The frame of a robot gripper carries two control units, a junction box and a valve island, each on a tray of its own. One design of tray serves both.

From the tray's centre, x across the frame:
- It rests on two level rails, 40 mm wide, centred on x = ±252 mm, with slots for M8 nuts along their middle.
- Both units have M6 threads in their underside at x = ±80, y = ±40 mm. With its feet the larger reaches x = ±136 mm and weighs 2.2 kg.
- From the valve island, 6 mm hoses drop through the tray's level at x = ±165 mm, between y = −30 and 33 mm.

Allow three times the weight for jerks: 65 N. The tray counts against the robot's payload. 600 a year.

The tray bridges the rails and must let the hoses through, so it is a flat plate with a window on each side of the unit. The windows run from x = 140 to 220 mm, just outside the larger unit's feet, and are 88 mm wide, so the hoses drop well clear of the edges. They also save weight.

The plate is 532 × 124 mm, and its ends stay 6 mm inside the rails' outer faces. Two 9 mm holes at each end, 70 mm apart, take M8 screws into the slots; four 6.6 mm holes hold the unit from below.

The weakest place is beside a window, where two 18 mm strips remain. Half the 65 N on a 112 mm lever gives 3.6 N m. In 4 mm sheet the strips have 96 mm³, so the stress is 38 MPa, easy for 5052. The tray is laser-cut, chamfered on both sides and anodised.

The part in build123d (millimetres):

```python
"""Tray."""

from build123d import *

CLEAR = {3: 3.4, 4: 4.5, 5: 5.5, 6: 6.6, 8: 9, 10: 11, 12: 13.5, 16: 17.5, 20: 22}
CHANNEL_HALF = (232, 190)
SECTION = (40, 80)
TRAY_HALF = 62
TRAY_T = 4


def pierce(points, d):
    """Round holes in the sketch that is being drawn."""
    add([Pos(*p) * Face(Wire.make_circle(d / 2)) for p in points], mode=Mode.SUBTRACT)


RAIL_X = CHANNEL_HALF[0] + SECTION[0] / 2
TRAY_SCREWS = [(x, y) for x in (-RAIL_X, RAIL_X) for y in (-35, 35)]
UNIT_SCREWS = [(x, y) for x in (-80, 80) for y in (-40, 40)]

with BuildPart() as part:
    with BuildSketch():
        RectangleRounded(2 * RAIL_X + 28, 2 * TRAY_HALF, 8)
        with Locations((-180, 0), (180, 0)):
            RectangleRounded(80, 2 * TRAY_HALF - 36, 8, mode=Mode.SUBTRACT)
        pierce(TRAY_SCREWS, CLEAR[8])
        pierce(UNIT_SCREWS, CLEAR[6])
    extrude(amount=TRAY_T)

result = part.part
```
